Inside a household robot, two parallel steel plates must be held 70 mm apart, with a motor hanging in between. Design the spacer that joins them. Four are used in each robot, 4,000 a year.

Datum: the upper face of the lower plate, on the mast's axis. Both plates are 3 mm thick and have 5.5 mm clearance holes on a 100 mm circle, at 45° and every 90° from there. The upper plate is a disc of 119 mm, and the spacer shouldn't show beyond its edge.

The upper plate carries the robot's mast. A sideways push of 15 N, 945 mm above the datum, is more than the free-standing robot can take before it tips. Uprightness matters: the four must be equal in length. The place is dry and enclosed, and the upper plate comes off for repair.

The push makes 15 N x 0.945 m = 14 N m. At worst it points along a diagonal, where two pillars 100 mm apart take about 140 N each: 1.5 MPa in a 12 mm bar with an M5 hole. Strength therefore doesn't set the diameter. The ends do: 12 mm leaves 3.5 mm of wall round the thread, and a ring of face outside the plate's 5.5 mm hole to stand on. It also stays inside the disc's edge.

I turn the pillar from aluminium bar. Both ends are faced to 70 mm, since their squareness and equal length keep the mast upright. The outer edges get 0.4 mm chamfers, so that no burr lifts the plate. Tapping raises a lip at a sharp mouth, and the plates' holes are only 0.5 mm wider than the thread, so a plate that sits off centre would stand on it. Both mouths therefore have a 90° countersink, 5.5 mm across, cut before the tap goes in: the lip stays below the face. Being as wide as the plate's hole, it takes next to none of the face under the plate.

Each end is tapped M5, 11 mm deep. A 12 mm screw through a plate reaches 9 mm into it, 8.3 mm of that past the countersink. That is over one and a half diameters, which suits aluminium that is opened for repairs. Both ends are alike, so it can't be fitted upside down.

The part in build123d (millimetres):

```python
"""Pillar. It stands on z = 0, the lower plate's upper face, but is drawn on its own axis, 50 mm from the mast's."""

import math
from build123d import *

TAP_ROOM = 2.5
PILLAR_D = 12
PILLAR_H = 70
PILLAR_THREAD = 11
PILLAR_SINK = 5.5  # across the threads' countersinks, as wide as the plates' holes
ADD, CUT = Mode.ADD, Mode.SUBTRACT
UP = (Align.CENTER, Align.CENTER, Align.MIN)
MIDDLE = ((0, 0),)


def tan(angle):
    return math.tan(math.radians(angle))


def rod(d, root, tip, at=MIDDLE, draft=0, mode=ADD, on=Plane.XY):
    """Bosses or holes from height root to tip; d holds at the tip, and draft widens the root."""
    wide, high = d + 2 * abs(tip - root) * tan(draft), abs(tip - root)
    with Locations(*[on.location * Pos(x, y, min(root, tip)) for x, y in at]):
        if draft:
            Cone(*((wide / 2, d / 2) if tip > root else (d / 2, wide / 2)), high, align=UP, mode=mode)
        else:
            Cylinder(d / 2, high, align=UP, mode=mode)


def turned(profile, mode=ADD, rounds=()):
    """A profile of (radius, z) revolved about z; rounds: (index of a corner, its radius)."""
    with BuildSketch(Plane.XZ, mode=Mode.PRIVATE) as section:
        Polygon(*profile, align=None)
        for k, r in rounds:
            fillet(section.vertices().sort_by_distance((*profile[k], 0))[0], r)
    revolve(section.sketch.faces(), Axis.Z, mode=mode)


def tapped(d, mouth, deep, at=MIDDLE, on=Plane.XY):
    """Blind tapped holes from height mouth; deep is the thread, negative downward, and the drill goes further."""
    rod(d, mouth, mouth + deep, at, mode=CUT, on=on)
    rod({3: 2.5, 4: 3.3, 5: 4.2}[d], mouth, mouth + deep + math.copysign(TAP_ROOM, deep), at, mode=CUT, on=on)


PILLAR = [(0, 0), (PILLAR_D / 2 - 0.4, 0), (PILLAR_D / 2, 0.4), (PILLAR_D / 2, PILLAR_H - 0.4), (PILLAR_D / 2 - 0.4, PILLAR_H), (0, PILLAR_H)]

with BuildPart() as pillar:
    turned(PILLAR)
    tapped(5, 0, PILLAR_THREAD)
    tapped(5, PILLAR_H, -PILLAR_THREAD)
    for face, way in ((0, 1), (PILLAR_H, -1)):  # 90 degree countersinks keep the tap's lip below the faces
        rod(PILLAR_SINK - 2, face, face + way, draft=45, mode=CUT)

result = pillar.part
```
